This cover closes a small servo's gear space and carries the upper shaft ends. Datum: the servo's underside, z up, x toward the output, origin mid-body.

- Below: a 40.5 × 20 mm rim at z = 14.8, and a gear plate to centre, 38.86 × 18.36 mm over its edge ribs, top at z = 16.1.
- Output bearing: 10 mm across, z = 25.5 to 28, at x = 11.25; its 6 mm shaft goes out through the top.
- Flanged bushes: shanks 3.53 mm at x = 0 and 2.53 mm at x = −9.6, both 1.3 mm long, flanges seated at z = 25.75. The pins in them reach up to z = 27.2.
- Output dog: 2.4 mm wide, reaching 7.4 mm from its axis, z = 22.8 to 25.1. Stop it at ±100° from +x against 1.16 N m. Beside it a 15.6 mm gear turns about x = 0.
- Gears to clear below these: 16.8 mm across at x = 0, z = 16.45 to 17.45; 15.9 mm at x = −9.6, z = 17.8 to 19.6; 15.1 mm at x = 11.25, z = 19.4 to 22.8.
- Four 2 mm screws from below, at x = ±18, y = ±7.75, ending at z = 21.4.
- Mounting face at z = 18, with 4.5 mm holes on 48.5 × 10 mm.

Yearly need: 20,000.

Bearing, bushes, stops and mounting all meet in this piece, so at 20,000 a year I mould it in one shot from PA6-GF30. The mould parts under the tabs, at z = 18, and the walls are drafted both ways from there.

A moulded bore varies too much for a plain press fit. The bearing seat therefore has twelve flats that the ring crushes by 0.03 mm a side. The skirt's rebate, 38.8 × 18.3 mm, grips the plate's ribs by the same amount. The bearing and bush bosses have walls of about 1 mm and are tied by a 0.9 mm rib.

Two lugs beside the bearing stop the dog on flat faces. The force is about 190 N on 2.1 × 1.95 mm, or 46 MPa. A web ties each lug to its side wall.

The screws form their thread in 1.7 mm pilot holes over about 5 mm. The tabs are 2.5 mm thick.

The part in build123d (millimetres):

```python
"""Gear cover."""

import math
from collections import namedtuple
from build123d import *

LENGTH, WIDTH, CORNER_R, EDGE_R = 40.5, 20, 2, 0.8
Z_SEAM_LOW = 4.3
MIDDLE_H = 10.5
Z_SEAM_HIGH = Z_SEAM_LOW + MIDDLE_H
Z_LOW_SHOULDER = 25.5
Z_HIGH_SHOULDER = 27.2
Z_OVAL = 28.4
Z_RING = 29
DRAFT = 1
FINE_DRAFT = 0.6
Z_TAB, TAB_T, TAB_LENGTH, TAB_WIDTH, TAB_R, TAB_EDGE_R, TAB_ROOT_R = 18, 2.5, 54, 18.6, 1.6, 0.25, 0.4
MOUNT_X, MOUNT_Y, MOUNT_D, THROAT = 48.5, 10, 4.5, 2.7  # standard servo mount, 48.5 x 10
OUT_X = LENGTH / 2 - 9
CONE_X, CONE_R, CONE_LEAN = -3.9, 11, 22
OVAL_R, OVAL_LEAN, OVAL_EDGE_R, OVAL_CORNER_R = 8.3, 15, 0.4, 2.5
BLEND_R, OVAL_BLEND_SPAN, TAB_BLEND_SPAN = 0.3, 62, 24
RING_D, RING_EDGE_R, RING_HOLE_D = 11.8, 0.3, 6.3
LABEL_X, LABEL_WIDTH, LABEL_R, LABEL_CORNER_R, LABEL_HOLLOW_R, LABEL_DEPTH = -11.1, 11.6, 13, 1.5, 6.8, 0.2
PANEL_X, PANEL_WIDTH, PANEL_R, GROOVE_W, GROOVE_DEPTH = -17.9, 16.2, 0.7, 0.4, 0.25
FIELD_X, FIELD_PITCH, FIELD, FIELD_BAR, FIELD_DEPTH = -16, 10.2, (1.8, 3), (0.5, 1.4), 0.15
SCREW_X = 36
SCREW_Y = 15.5
WALL, COVER_WALL, SKIRT, ROOF = 1.2, 1.1, 0.85, 1.3
LEAD_IN = 0.3
ROOT_R = 0.25
DECK_SQUEEZE = 0.03  # the cover's bosses squeeze the corners of the gear plate (the deck) as the skirt seats on the rim below
RIB_CRUSH, RIB_RELIEF = 0.03, 0.02  # a side: moulded seats grip by crush ribs, which take up a scatter of 0.05 in size
BOSS_R = 2.1
PILOT_D = 1.7
DECK_T = 1.3
Z_DECK = Z_SEAM_HIGH + DECK_T
Z_REBATE = Z_DECK - DECK_SQUEEZE
Z_BEARING_BOSS, Z_BUSH_BOSS, BUSH_ROOM = 25.4, 25.75, 0.3
BOSS_WALL = 1
RIB_T = 0.9
WHEEL_GAP = 0.35
Gear = namedtuple("Gear", "module teeth shift addendum thinning")
MOTOR_PINION, FIRST_WHEEL = Gear(0.3, 9, 0.45, 0.85, 0.03), Gear(0.3, 55, -0.45, 1, 0.03)  # module 0.3, the finest hob
THIRD_WHEEL = Gear(0.4, 38, -0.5, 1, 0.02)
THIRD_PINION, OUTPUT_WHEEL = Gear(0.5, 16, 0.4, 0.9, 0.01), Gear(0.5, 29, -0.4, 1, 0.02)
MIDDLE_X = OUT_X - OUTPUT_WHEEL.module * (OUTPUT_WHEEL.teeth + THIRD_PINION.teeth) / 2
MOTOR_X = MIDDLE_X - FIRST_WHEEL.module * (FIRST_WHEEL.teeth + MOTOR_PINION.teeth) / 2
TAPER = 0.15
BUSH_SEAT_D = 3.5
PIVOT_SEAT_D = 2.5
Bearing = namedtuple("Bearing", "bore outside width race")
UPPER_BEARING = Bearing(6, 10, 2.5, 0.4)
Z_OUTPUT = 17.8
Z_UPPER_BEARING = 25.5
HUB_H = 1.6
OUTPUT_FACE = 3.4
LIMIT = 100
DOG_R = 7.4
DOG_W = 2.4
STOP_LUG_X, STOP_LUG_Y, STOP_WEB_T, STOP_CORE, STOP_CORE_D = 4.5, 7.5, 1.2, (7.3, 6.1), 1.2
Z_WHEEL_TOP = Z_OUTPUT + HUB_H + OUTPUT_FACE
CASE_SCREW_D = 2
UP = (Align.CENTER, Align.CENTER, Align.MIN)
RIGHT = (Align.MIN, Align.CENTER)


def tan(degrees):
    return math.tan(math.radians(degrees))


def level(z):
    return Plane.XY.offset(z)


def tip_d(gear):
    return gear.module * (gear.teeth + 2 * gear.addendum + 2 * gear.shift)


def turned(points):
    """A solid of revolution about Z from (radius, z) points."""
    with BuildPart() as body:
        with BuildSketch(Plane.XZ):
            Polygon(*points, align=None)
        revolve(axis=Axis.Z)
    return body.part


def drafted(d, z0, z1, angle=FINE_DRAFT):
    """A round boss or core pin, d across at z0, that narrows toward z1."""
    return turned([(0, z0), (d / 2, z0), (d / 2 - abs(z1 - z0) * tan(angle), z1), (0, z1)])


def ribbed_seat(d, ribs, z0, z1):
    """A moulded hole for a round part d across, with its lead-in at z0: flats that the part crushes, and relief between them."""
    with BuildPart() as seat:
        with BuildSketch(level(z0)):
            Circle(d / 2 + RIB_RELIEF)
            RegularPolygon(d / 2 - RIB_CRUSH, ribs, major_radius=False, mode=Mode.INTERSECT)
        extrude(amount=z1 - z0)
        add(drafted(d + 2 * TAPER, z0, z0 + math.copysign(1.5 * LEAD_IN, z1 - z0), 30))
    return seat.part


def bush_seat(d, z, way):
    """A blind moulded hole for a knurled bush that goes in at a height, up (1) or down (-1), with room for the pin's end."""
    r = d / 2
    section = [(0, 0), (r + TAPER / 2, 0), (r, LEAD_IN), (r, DECK_T + 0.1), (r - 0.4, DECK_T + BUSH_ROOM), (0, DECK_T + BUSH_ROOM)]
    return turned([(radius, z + way * depth) for radius, depth in section])


def upright_faces(builder):
    return [face for face in builder.faces() if abs(face.normal_at().Z) < 0.01]


def edges_at(builder, z):
    """The level edges at a height."""
    return [edge for edge in builder.edges() if all(abs((edge @ along).Z - z) < 1e-4 for along in (0, 0.5, 1))]


def roots(builder, z, places, r):
    """The circles of radius r about these places in which posts or bosses meet their floor."""
    return [edge for edge in edges_at(builder, z) if edge.geom_type == GeomType.CIRCLE and abs(edge.radius - r) < 0.01
            and any(math.dist(place, tuple(edge.arc_center)[:2]) < 0.01 for place in places)]


def corner_blocks(r):
    """The four corners of the case, out from a circle of radius r about each screw."""
    with BuildSketch() as corners:
        with GridLocations(SCREW_X + 10, SCREW_Y + 10, 2, 2):
            RectangleRounded(10 + 2 * r, 10 + 2 * r, r)
    return corners.sketch


def shoulder(z_top):
    with BuildPart() as block:
        with BuildSketch(level(Z_TAB)):
            RectangleRounded(LENGTH, WIDTH, CORNER_R)
        extrude(amount=z_top - Z_TAB, taper=DRAFT)
        fillet(block.edges().group_by(Axis.Z)[-1], EDGE_R)
    return block.part


def behind_cone(inset, z0, z1):
    """All that lies behind the conical step of the cover."""
    r0, r1 = (CONE_R - inset - (z - Z_LOW_SHOULDER) * tan(CONE_LEAN) for z in (z0, z1))
    with BuildPart() as room:
        with Locations((CONE_X, 0, z0)):
            Cone(r0, r1, z1 - z0, align=UP)
            Box(LENGTH, 2 * WIDTH, z1 - z0, align=(*RIGHT, Align.MIN))
    return room.part


def oval(r_top, z0, z1):
    with BuildPart() as block:
        with BuildSketch(level(z0)):
            SlotCenterToCenter(2 * OUT_X, 2 * (r_top + (z1 - z0) * tan(OVAL_LEAN)))
        extrude(amount=z1 - z0, taper=OVAL_LEAN)
    return block.part


def tabs():
    with BuildPart() as plate:
        with BuildSketch(level(Z_TAB)) as plan:
            RectangleRounded(TAB_LENGTH, TAB_WIDTH, TAB_R)
            with GridLocations(MOUNT_X, MOUNT_Y, 2, 2):
                Circle(MOUNT_D / 2, mode=Mode.SUBTRACT)
            with GridLocations(TAB_LENGTH, MOUNT_Y, 2, 2):
                Rectangle(TAB_LENGTH - MOUNT_X, THROAT, mode=Mode.SUBTRACT)
            fillet([v for v in plan.vertices() if abs(abs(abs(v.Y) - MOUNT_Y / 2) - THROAT / 2) < 0.01], 0.35)
        extrude(amount=TAB_T)
        draft(upright_faces(plate), level(Z_TAB), DRAFT)
        fillet(plate.edges().group_by(Axis.Z)[-1], TAB_EDGE_R)
    return plate.part


def cove(path, r, lean):
    """A blend along the foot of a wall that stands left of the path and leans back."""
    back = -r * tan(lean) - 0.01
    with BuildPart() as blend:
        with BuildSketch(Plane(path @ 0, x_dir=(path % 0).cross(Vector(0, 0, 1)), z_dir=-(path % 0))):
            with BuildLine():
                Polyline((back, r), (-r, r), (-r, -r / 2), (r, -r / 2), (r, -0.01))
                ThreePointArc((r, -0.01), (0.33 * r + back / 4, 0.33 * r), (back, r))
            make_face()
        sweep(path=path)
    return blend.part


def blends():
    """The coves at the foot of the oval and at the roots of the tabs."""
    oval_r, x_oval = OVAL_R + (Z_OVAL - Z_HIGH_SHOULDER) * tan(OVAL_LEAN), CONE_X - CONE_R / 3
    with BuildLine(level(Z_HIGH_SHOULDER)) as oval_foot:
        Line((x_oval, -oval_r), (OUT_X, -oval_r))
        CenterArc((OUT_X, 0), oval_r, -90, OVAL_BLEND_SPAN)
    x, y, r = LENGTH / 2 - CORNER_R, WIDTH / 2 - CORNER_R, CORNER_R - TAB_T * tan(DRAFT)
    with BuildLine(level(Z_TAB + TAB_T)) as tab_root:
        CenterArc((x, -y), r, -TAB_BLEND_SPAN, TAB_BLEND_SPAN)
        Line((x + r, -y), (x + r, y))
        CenterArc((x, y), r, 0, TAB_BLEND_SPAN)
    side, end = cove(oval_foot.wire(), BLEND_R, OVAL_LEAN), cove(tab_root.wire(), TAB_ROOT_R, DRAFT)
    return [side, side.mirror(Plane.XZ), end, end.mirror(Plane.YZ)]


def cover_skin():
    # oval and high shoulder, both ended by the cone and rounded into it
    with BuildPart() as crown:
        add(oval(OVAL_R, Z_HIGH_SHOULDER - 1, Z_OVAL))
        add(behind_cone(0, Z_LOW_SHOULDER - 1, Z_RING), mode=Mode.INTERSECT)
        fillet(crown.edges().filter_by(GeomType.HYPERBOLA), OVAL_CORNER_R)
        fillet(crown.edges().group_by(Axis.Z)[-1], OVAL_EDGE_R)
    with BuildPart() as skin:
        add(shoulder(Z_HIGH_SHOULDER))
        add(behind_cone(0, Z_LOW_SHOULDER - 1, Z_RING), mode=Mode.INTERSECT)
        fillet([edge for edge in skin.edges() if edge.center().X < CONE_X and edge.center().Z > Z_LOW_SHOULDER - 0.5], OVAL_EDGE_R)
        add(crown.part)
        # low shoulder, skirt and mounting tabs; the mould parts under the tabs
        add(shoulder(Z_LOW_SHOULDER))
        with BuildSketch(level(Z_TAB)):
            RectangleRounded(LENGTH, WIDTH, CORNER_R)
        extrude(amount=Z_SEAM_HIGH - Z_TAB, taper=FINE_DRAFT)
        add(tabs())
        add(blends())
        # ring round the shaft
        with Locations((OUT_X, 0)):
            add(drafted(RING_D, Z_OVAL, Z_RING, OVAL_LEAN))
        fillet(skin.edges().group_by(Axis.Z)[-1], RING_EDGE_R)
        fillet(roots(skin, Z_OVAL, [(OUT_X, 0)], RING_D / 2), BLEND_R)
        # label field
        with BuildSketch(level(Z_OVAL)) as label:
            with Locations((LABEL_X + LABEL_R, 0)):
                Circle(LABEL_R)
            Rectangle(LENGTH, LABEL_WIDTH, mode=Mode.INTERSECT)
            with Locations((OUT_X, 0)):
                Circle(LABEL_HOLLOW_R, mode=Mode.SUBTRACT)
            corners = [v for v in label.vertices() if abs(v.Y) > LABEL_WIDTH / 2 - 0.01]
            fillet([v for v in corners if v.X > OUT_X - LABEL_HOLLOW_R], 0.5)
            fillet([v for v in label.vertices() if v.X < CONE_X - 1 and abs(v.Y) > 1], LABEL_CORNER_R)
        extrude(amount=-LABEL_DEPTH, mode=Mode.SUBTRACT)
        # grooved panel on the low shoulder, with two sunk fields
        with BuildSketch(level(Z_LOW_SHOULDER)) as panel:
            with Locations((PANEL_X, 0)):
                Rectangle(CONE_X - PANEL_X, PANEL_WIDTH, align=RIGHT)
            with Locations((CONE_X, 0)):
                Circle(CONE_R + 0.1, mode=Mode.SUBTRACT)
            fillet([v for v in panel.vertices() if abs(v.Y) > 1], PANEL_R)
            offset(amount=-GROOVE_W, mode=Mode.SUBTRACT)
        extrude(amount=-GROOVE_DEPTH, mode=Mode.SUBTRACT)
        with BuildSketch(level(Z_LOW_SHOULDER)):
            with Locations((FIELD_X, 0)), GridLocations(0, FIELD_PITCH, 1, 2):
                RectangleRounded(*FIELD, 0.3)
                RectangleRounded(*FIELD_BAR, 0.2, mode=Mode.SUBTRACT)
        extrude(amount=-FIELD_DEPTH, mode=Mode.SUBTRACT)
    return skin.part


def gear_room(z_top):
    """The room for the gears between the four screw bosses."""
    with BuildPart() as room:
        with BuildSketch(level(Z_REBATE)) as plan:
            Rectangle(LENGTH - 2 * COVER_WALL, WIDTH - 2 * COVER_WALL)
            add(corner_blocks(BOSS_R), mode=Mode.SUBTRACT)
            fillet([v for v in plan.vertices() if abs(v.X) > SCREW_X / 2 + 0.1 or abs(v.Y) > SCREW_Y / 2 + 0.1], 0.5)
        extrude(amount=z_top - Z_REBATE)
        draft(upright_faces(room), level(Z_REBATE), FINE_DRAFT)
        fillet(room.edges().group_by(Axis.Z)[-1], ROOT_R)
    return room.part


def cover_room():
    ceiling = Z_OVAL - ROOF
    with BuildPart() as room:
        add(gear_room(Z_HIGH_SHOULDER - WALL))
        add(oval(OVAL_R - ROOF, Z_HIGH_SHOULDER - WALL, ceiling))
        add(behind_cone(ROOF, Z_LOW_SHOULDER - WALL - 1, Z_RING), mode=Mode.INTERSECT)
        add(gear_room(Z_LOW_SHOULDER - WALL))
        # rebate for the deck, with its lead-in
        for inset, depth, lean in ((SKIRT, Z_REBATE - Z_SEAM_HIGH, FINE_DRAFT), (SKIRT - LEAD_IN, 2 * LEAD_IN, 30)):
            with BuildSketch(level(Z_SEAM_HIGH)):
                RectangleRounded(LENGTH - 2 * inset, WIDTH - 2 * inset, CORNER_R - inset)
            extrude(amount=depth, taper=lean)
    return room.part


def stop_lugs(inner_r, z0, z1):
    """Two wedges between the bearing's seat and the third wheel, each tied to its side wall by a web."""
    face = Location((OUT_X, 0), LIMIT) * Pos(0, DOG_W / 2)
    with BuildPart() as lugs:
        with BuildSketch(level(z0)):
            with Locations(face):
                Rectangle(WIDTH, WIDTH, align=(Align.MIN, Align.MIN))
            with Locations((STOP_LUG_X, STOP_LUG_Y)):
                Rectangle(WIDTH, STOP_LUG_Y - DOG_R / 2, align=(Align.MIN, Align.MAX), mode=Mode.INTERSECT)
            with Locations(face):
                Rectangle(WIDTH / 2, STOP_WEB_T, align=(Align.MIN, Align.MIN))
            Rectangle(LENGTH, WIDTH - COVER_WALL * 1.8, mode=Mode.INTERSECT)
            for x, r in ((OUT_X, inner_r), (MIDDLE_X, tip_d(THIRD_WHEEL) / 2 + WHEEL_GAP)):
                with Locations((x, 0)):
                    Circle(r, mode=Mode.SUBTRACT)
        extrude(amount=z1 - z0)
        draft(upright_faces(lugs), level(z0), -FINE_DRAFT)
        mirror(about=Plane.XZ)
    return lugs.part


ceiling, seat_r = Z_OVAL - ROOF, UPPER_BEARING.outside / 2
z_seat, z_lug = Z_UPPER_BEARING + UPPER_BEARING.width, Z_WHEEL_TOP + WHEEL_GAP
bushes = ((MIDDLE_X, BUSH_SEAT_D), (MOTOR_X, PIVOT_SEAT_D))
with BuildPart() as cover:
    add(cover_skin())
    add(cover_room(), mode=Mode.SUBTRACT)
    # bosses for the bearing and the two bushes, tied by a rib
    with Locations((OUT_X, 0)):
        add(drafted(2 * (seat_r + BOSS_WALL), ceiling, Z_BEARING_BOSS, DRAFT))
    for x, d in bushes:
        with Locations((x, 0)):
            add(drafted(d + 2 * BOSS_WALL, ceiling, Z_BUSH_BOSS, DRAFT))
    x_cone = CONE_X - CONE_R + ROOF
    with BuildSketch(level(ceiling)):
        with Locations((x_cone, 0)):
            Rectangle(OUT_X - x_cone, RIB_T, align=RIGHT)
    extrude(amount=-WALL, taper=DRAFT)
    # two cored lugs take the output gear's dog on their flat faces, beyond the commanded travel
    add(stop_lugs(seat_r + TAPER + 0.05, ceiling, z_lug))
    with Locations(*[(STOP_CORE[0], side * STOP_CORE[1]) for side in (1, -1)]):
        add(drafted(STOP_CORE_D, z_lug, ceiling), mode=Mode.SUBTRACT)
    # ribbed bearing seat, relief for the inner ring and shaft hole
    relief_r = seat_r - 2 * UPPER_BEARING.race
    with Locations((OUT_X, 0)):
        add(ribbed_seat(UPPER_BEARING.outside, 12, Z_BEARING_BOSS, z_seat), mode=Mode.SUBTRACT)
        add(turned([(0, z_seat), (relief_r, z_seat), (relief_r - 0.15, z_seat + 0.15), (RING_HOLE_D / 2, z_seat + 0.15), (RING_HOLE_D / 2, Z_RING), (0, Z_RING)]), mode=Mode.SUBTRACT)
    # bush seats
    for x, d in bushes:
        with Locations((x, 0)):
            add(bush_seat(d, Z_BUSH_BOSS, 1), mode=Mode.SUBTRACT)
    # pilot holes of the case screws, cored up to the roof
    for side, z_shoulder in ((-1, Z_LOW_SHOULDER), (1, Z_HIGH_SHOULDER)):
        with Locations((side * SCREW_X / 2, 0)), GridLocations(0, SCREW_Y, 1, 2):
            add(drafted(PILOT_D, Z_REBATE, z_shoulder - WALL), mode=Mode.SUBTRACT)
            add(drafted(CASE_SCREW_D + 0.1, Z_REBATE, Z_REBATE + 0.5, 30), mode=Mode.SUBTRACT)

result = cover.part
```
